Design the tie that holds back one side of a leaning crane post. Its upper end lies against the post's flat side on an M16 bolt. Its lower end lies against the outer side of a base rail on a second M16 bolt, 1,074 mm below and 197 mm further out, with no fore-and-aft offset. The tie is on the right, seen from behind, and the rail's outer face is turned 10 degrees about the vertical from the post's, towards the rear. The rail is 70 mm high with 8 mm corner radii, and the bolt crosses at mid-height. The bolt heads, 24 mm across flats, bear on the tie's outer face. The tie pulls 20 kN at rated load, in a damp garage; 2,400 of this hand are made a year.

Pure tension asks for little: a 40 x 8 mm flat bar in S355 carries 20 kN at 63 MPa, and at 111 MPa beside a 17.5 mm hole. The bends govern, since the pull tries to straighten them. I estimate 230 MPa at the lower one, a margin of 1.5, to be tested.

The upper bend is square across the strip, 11 degrees, and 21 mm below the bolt, so the bolt head still sits flat. The lower bend must lean the strap inward and turn it by 10 degrees at once. One bend of 15 degrees, skewed by about 43, does both. It sits 48 mm above the bolt, because its low edge comes down to about 27 mm, and any lower it would cut into the rail's flat side.

The blank is laser-cut and bent to a 10 mm inside radius. The upper hole, close to its bend, is drilled afterwards.

The model, in FreeCAD:

```python
"""Far strap. Origin on the upper bolt's axis, at mid-thickness; x runs down, y to the rear, z in towards the post."""

import FreeCAD as App
import Part
from FreeCAD import Vector
from math import acos, asin, atan2, copysign, cos, degrees, hypot, radians, sin, tan

FRAME_TUBE = (70, 70, 5, 8)
HALF = FRAME_TUBE[0] / 2
PLATE = 8
BEND_R = 10
CORNER_R = 5
M16_HOLE = 17.5
CASTER_H = 112
BASE_Z = CASTER_H + HALF
RAIL_Y = 185
SPLAY = 10
POST_X = -368
FOOT_Z = BASE_Z + HALF + PLATE
LEAN = 16.5
STRAP_W, STRAP_T, STRAP_AT, STRAP_END, TOP_KNEE, LOW_KNEE = 40, 8, 1075, 28, 21, 48
STRAP_X, STRAP_Z = POST_X + STRAP_AT * sin(radians(LEAN)), FOOT_Z + STRAP_AT * cos(radians(LEAN))
STRAP_S = (-STRAP_X + (HALF + STRAP_T / 2) * sin(radians(SPLAY))) / cos(radians(SPLAY))
STRAP_OUT = RAIL_Y + STRAP_S * sin(radians(SPLAY)) + (HALF + STRAP_T / 2) * (cos(radians(SPLAY)) - 1)
STRAP_DROP = STRAP_Z - BASE_Z - TOP_KNEE - LOW_KNEE
STRAP_TILT = atan2(STRAP_OUT, STRAP_DROP)
STRAP_FOLD = acos(cos(STRAP_TILT) * cos(radians(SPLAY)))
STRAP_SKEW = asin(sin(radians(SPLAY)) / sin(STRAP_FOLD))
STRAP_SWAY = STRAP_SKEW - asin(cos(STRAP_TILT) * sin(STRAP_SKEW))
STRAP_L = hypot(STRAP_OUT, STRAP_DROP) + TOP_KNEE + LOW_KNEE


def strap_blank():
    blank = Part.makeBox(STRAP_L + 2 * STRAP_END, STRAP_W, STRAP_T, Vector(-STRAP_END, -STRAP_W / 2, -STRAP_T / 2))
    corners = [e for e in blank.Edges if e.BoundBox.ZLength > STRAP_T / 2]
    blank = blank.makeFillet(CORNER_R, corners)
    for x, y in [(0, 0), (STRAP_L, LOW_KNEE * sin(STRAP_SWAY))]:
        blank = blank.cut(Part.makeCylinder(M16_HOLE / 2, 2 * STRAP_T, Vector(x, y, -STRAP_T)))
    return blank


def strap_bends(side):
    """Place along the blank, skew of the bend line, angle."""
    return [(STRAP_L - LOW_KNEE, degrees(STRAP_SKEW), side * degrees(STRAP_FOLD)), (TOP_KNEE, 0, -side * degrees(STRAP_TILT))]


def fold(part, at, skew, angle):
    """Bends up what lies beyond a line across a strip."""
    r, ahead = BEND_R + STRAP_T / 2, Vector(cos(radians(skew)), sin(radians(skew)), 0)
    arc = ahead * (r * radians(abs(angle)))
    start = Vector(at, 0, 0) - arc * 0.5
    pivot = start + Vector(0, 0, copysign(r, angle))
    axis = ahead.cross(Vector(0, 0, 1))

    def beyond(f):
        """Everything past the cut across the strip."""
        size = 4 * STRAP_L
        box = Part.makeBox(size, size, size, Vector(0, -size / 2, -size / 2))
        return box.rotated(Vector(0, 0, 0), Vector(0, 0, 1), skew).translated(start + arc * f)

    def section(f, w):
        """Outline of the strip at the cut."""
        p = start + arc * f
        t = STRAP_T / 2
        corners = [(-w, -t), (w, -t), (w, t), (-w, t)]
        points = [Vector(p.x - (y - p.y) * tan(radians(skew)), y, z) for y, z in corners]
        return Part.makePolygon(points + points[:1])

    def wrap(shape, f):
        return shape.translated(arc * -f).rotated(pivot, axis, angle * f)

    # a square bend has flat sides: loft it wide and trim it to the strip's width
    w = STRAP_W / 2 if skew else STRAP_W
    knee = Part.makeLoft([wrap(section(f, w), f) for f in (0, 0.5, 1)], True)
    if not skew:
        knee = knee.common(Part.makeBox(200, STRAP_W, 200, Vector(at - 100, -STRAP_W / 2, -100)))
    near = part.cut(beyond(0))
    far = wrap(part.common(beyond(1)), 1)
    return near.fuse([knee, far]).removeSplitter()


side = 1

strip = strap_blank()
for bend in strap_bends(side):
    strip = fold(strip, *bend)

result = strip
Part.show(result)
```
